The backrest of an exercise seat needs an upright that joins its two pads to a sliding carriage. The carriage offers a top 75 wide in 3 mm steel, flat over the middle 63 and rounded to a 6 mm radius along both edges; its surface at the upright's centre is the datum. The lower pad stands square to that surface, with its back 25 ahead of the datum and M8 screws on the centreline at heights of 105 and 195. The upper pad leans 12 degrees further back from a bend at 247. Its screws are 71 and 261 beyond the bend, and it reaches 352 beyond it. The screws come through from behind into the pads, and tightening must not crush the upright. A user may push with 700 N anywhere on the upper pad. The gym needs it wipeable, and we need 300 a year.

One bent tube serves both pads without a joint at the change of angle. I take 75 x 50 x 3 in S235, with the 75 side across, which matches the carriage and gives the pads a broad flat backing.

The worst push is at the top edge of the upper pad. It gives about 416 N m at the foot, and over a section modulus of 11,100 mm³ that is 37 MPa, so the weld to the carriage has a good reserve. The foot's two sides stand over the carriage's rounded edges, and there the weld must fill a groove that opens to 6 mm.

The bend is 12 degrees at a radius of 150 mm. It takes up only 16 mm on each side of the corner, so all four screw positions lie on straight tube and the pads sit flat. The upper leg runs 300 mm beyond the bend, past the last screw, and ends hidden behind the pad. Its open top can still be reached from behind and would catch sweat, so a push-in plug closes it. The welded post is powder coated, to be wiped clean.

The four holes are 14.25 mm through both walls. Each takes a 14 mm crush tube, welded in, so that the M8 screw clamps on solid metal.

The part in CadQuery (millimetres):

```python
"""Back post, with the pads on its +x side.

z = 0 is the carriage's centreline, 37.5 below the datum on its top surface.
"""

import math
import cadquery as cq


def sin(angle):
    return math.sin(math.radians(angle))


def cos(angle):
    return math.cos(math.radians(angle))


THIN = 50
DEEP = 75
WALL, CORNER = 3, 6
M8 = 9
CRUSH_WALL = 2.5  # every bolt across a tube runs in a welded crush tube
M8_TUBE = M8 + 2 * CRUSH_WALL + 0.25  # its hole
BACK_KNEE, BACK_BEND, BACK_R, BACK_LENGTH = 285, 12, 150, 300
LUMBAR_H = 193
BACK_PAD_UP = 181
LUMBAR_SCREWS, BACK_SCREWS = [(0, -50), (0, 40)], [(0, -110), (0, 80)]


def holes(plane, d, places, depth):
    return cq.Workplane(plane).pushPoints(places).circle(d / 2).extrude(-depth)


def section(w, h, corner):
    return cq.Sketch().rect(w, h).vertices().fillet(corner)


def bent(profile, z0, knee, angle, radius, leg):
    """A section that runs up z, turns toward -x at the knee and goes on for leg."""
    t = radius * math.tan(math.radians(angle / 2))  # from the knee to the ends of the arc
    path = (
        cq.Workplane("XZ")
        .moveTo(0, z0)
        .lineTo(0, knee - t)
        .tangentArcPoint((-t * sin(angle), knee + t * cos(angle)), relative=False)
        .lineTo(-leg * sin(angle), knee + leg * cos(angle))
    )
    return cq.Workplane("XY", origin=(0, 0, z0)).placeSketch(profile).sweep(path)


BACK_PATH = (DEEP / 2, BACK_KNEE, BACK_BEND, BACK_R, BACK_LENGTH)
LUMBAR_AT = cq.Plane(origin=(THIN / 2, 0, LUMBAR_H), xDir=(0, 1, 0), normal=(1, 0, 0))
BACK_PAD_AT = cq.Plane(
    origin=(
        THIN / 2 * cos(BACK_BEND) - BACK_PAD_UP * sin(BACK_BEND),
        0,
        BACK_KNEE + THIN / 2 * sin(BACK_BEND) + BACK_PAD_UP * cos(BACK_BEND),
    ),
    xDir=(0, 1, 0),
    normal=(cos(BACK_BEND), 0, sin(BACK_BEND)),
)

post = (
    bent(section(THIN, DEEP, CORNER), *BACK_PATH)
    .cut(bent(section(THIN - 2 * WALL, DEEP - 2 * WALL, CORNER - WALL), *BACK_PATH))
    .cut(holes(LUMBAR_AT, M8_TUBE, LUMBAR_SCREWS, THIN + 1))
    .cut(holes(BACK_PAD_AT, M8_TUBE, BACK_SCREWS, THIN + 1))
)

result = post
```
